A drag chain's end bracket has to sit 6 mm above the sheet floor that carries it, and this piece fills the space, once in each of 400 robots a year. Taking the midpoint between the bracket's two M5 screws as datum, the screws lie 21.5 mm to either side across the chain, the bracket is 65 mm wide, and the body of the last link begins 12 mm from the screws' line, where the piece must end; the chain pulls and pushes with up to 50 N along its length.

The packer only has to be 6 mm thick and stay put under the screws, so it is a flat plate of S235 in that stock thickness. Steel won't creep under the clamped joint as a plastic block might, and the screws stay tight while the chain tugs to and fro.

It is 64 mm wide, just inside the bracket's own width. One edge lies 12 mm from the screws' line, where the link's body begins; the other runs on to 32 mm. Corners are rounded to 3 mm so that they don't scuff cables.

The two holes are 6 mm for M5 screws, which absorbs small errors between bracket and floor. Friction under two clamped M5 screws is far above 50 N. A laser cuts the whole part, and it is blackened.

The part in CadQuery (millimetres):

```python
"""Chain packer."""

import cadquery as cq

PACKER_T = 6
CHAIN = {"Wide": (35, 36, 65, 31.5), "Narrow": (32, 28, 50, 34)}
CHAIN_TONGUE = 24


def tongue_holes(size):
    """The two screws of a chain's end link: along the chain from its pin, and across."""
    pitch, _, width, _ = CHAIN[size]
    return [(pitch + CHAIN_TONGUE / 2, side * (width / 2 - 11)) for side in (-1, 1)]


packer = (
    cq.Workplane("XY")
    .center(10, 0)
    .rect(CHAIN_TONGUE + 20, 64)
    .extrude(PACKER_T)
    .edges("|Z")
    .fillet(3)
    .faces(">Z")
    .workplane(origin=(0, 0, PACKER_T))
    .pushPoints([(0, y) for _, y in tongue_holes("Wide")])
    .hole(6)
)

result = packer
```
